A motor's rotor core, 132.3 mm long, is stacked from 378 of these, 113.4 million a year, and turns at up to 18,000 rpm in a stator bore of 151.3 mm with a field of 900 Hz. The shaft is 70.07 mm across, with two opposite keyways 8 mm wide whose floors lie at radius 32.6 mm. Each of the six poles has two magnets, 6.5 x 21.5 mm in section and 140 g each, centred 61.4 mm out along the pole's axis and 15.4 mm to either side of it, and tilted 16.5 degrees so that their far ends lie farther out.

The count fixes the thickness: 132.3 / 378 gives 0.35 mm, thin enough to keep eddy currents low at 900 Hz. The sheet is coated electrical steel M270-35A. The plate is 149.9 mm across, which leaves an air gap of 0.7 mm. Its 70 mm bore is a shrink fit on the shaft, and two tabs 7.9 mm wide enter the keyways.

Speed decides the pockets. Each magnet pulls outward with 0.14 x 0.0633 x 1,885² = 31 kN, shared by all the plates. A 3.6 mm web between the two pockets of a pole and 2.3 mm bridges at the rim hold it. Wider ones would be stronger but would let more flux leak past the magnets. Large corner radii, up to 5.5 mm, spread the stress, which I estimate at 376 MPa and which is still to be tested.

The pockets are 6.7 mm wide, so the magnets slide in with glue, and they run on past the magnets' ends as flux barriers. A progressive die cuts the pockets at two stations, then the bore, then the outline.

CAD program (CadQuery, mm):

```python
"""Rotor plate."""

import cadquery as cq

ROTOR_D = 149.9
ROTOR_BORE = 70
POLES = 6
PLATE = 0.35
KEY_W = 8
KEY_R = 32.6
MAGNET_POCKET = [(-3.35, -12.7, 3.6), (3.35, -15.4, 3), (3.35, 12.2, 5.5), (-2, 17.3, 0.8), (-3.35, 11.5, 1)]  # corners and radii: its ends are flux barriers


def magnet_pocket():
    corners = [(x, y) for x, y, _ in MAGNET_POCKET]
    sketch = cq.Sketch().polygon(corners + corners[:1])
    for x, y, radius in MAGNET_POCKET:
        sketch = sketch.reset().vertices(cq.selectors.NearestToPointSelector((x, y, 0))).fillet(radius)
    return sketch.reset()


magnet_pair = (
    cq.Workplane("XY", origin=(0, 0, -PLATE))
    .placeSketch(magnet_pocket())
    .extrude(2 * PLATE)
    .rotate((0, 0, 0), (0, 0, 1), -16.5)
    .translate((0, 15.4, 0))
    .mirror("XZ", union=True)
)
magnets = (
    cq.Workplane("XY")
    .polarArray(61.4, 0, 360, POLES)
    .eachpoint(lambda loc: magnet_pair.val().moved(loc))
)

plate = (
    cq.Workplane("XY")
    .circle(ROTOR_D / 2)
    .circle(ROTOR_BORE / 2)
    .extrude(PLATE)
    .polarArray(KEY_R + 0.2 + 5 / 2, 0, 360, 2)
    .rect(5, KEY_W - 0.1)
    .extrude(PLATE)
    .cut(magnets)
)

result = plate
```
